An aluminium block on the rear of a slide needs a hard face where it meets its end stop. The same part should locate the block on the slide.

Measured forward from the block's rear face: the block is 18 mm thick, with a 5.98 mm reamed hole right through. Directly in front of it the steel slide has a 4.04 mm reamed hole, 6 mm deep, on the same axis. The fixed stop comes from the rear with a flat end 8.4 mm across, its axis 1.5 mm above this one.

It is met at every return stroke with up to 163 N, motor force and weight together. If braking fails, 8 kg arrives at 0.8 m/s. The end position must repeat within 0.02 mm, so the face can't be allowed to dent. Yearly need: 400.

Everything here is round on one axis, so it is a turned part, in 42CrMo4 hardened to resist denting.

The head is 10 mm across and 2.5 mm thick. With the stop 1.5 mm off axis, their flat faces still overlap over 7.3 mm of height. The head's underside rests on about 45 mm² of aluminium around the hole's chamfer, so a blow goes into the block and doesn't drive the shank through.

The shank is 6 mm in diameter, a 0.02 mm press in the reamed hole. It is 17 mm long and ends 1 mm short of the joint face, so it can't hold the block off the slide. From there a 4 mm pilot runs on, 4.5 mm into the slide's 6 mm hole, with 0.04 mm of play. Chamfers of 0.4 mm lead shank and pilot in. The shank is ground after hardening to hold its fit.

The model, in build123d:

```python
"""Striker. Its head meets the return stop; its shank is pressed into the block, and the pilot ahead of it locates the block in the slide.

z = 0 is the block's rear face, and z points to the rear: the shank and pilot run forward, into -z.
"""

from build123d import *

ON_BASE = (Align.CENTER, Align.CENTER, Align.MIN)
HANGING = (Align.CENTER, Align.CENTER, Align.MAX)
EDGE = 0.4
TAIL_L = 18
STRIKER_D = 6
STRIKER_HEAD_D = 10
STRIKER_HEAD_T = 2.5
STRIKER_SHANK_L, STRIKER_PILOT_D, STRIKER_PILOT = TAIL_L - 1, 4, 4.5

with BuildPart() as striker:
    Cylinder(STRIKER_D / 2, STRIKER_SHANK_L, align=HANGING)
    chamfer(striker.edges().sort_by(Axis.Z)[0], EDGE)
    Cylinder(STRIKER_PILOT_D / 2, TAIL_L + STRIKER_PILOT, align=HANGING)
    Cylinder(STRIKER_HEAD_D / 2, STRIKER_HEAD_T, align=ON_BASE)
    chamfer([striker.edges().filter_by(GeomType.CIRCLE).sort_by(Axis.Z)[k] for k in (0, -1)], EDGE)

result = striker.part
```
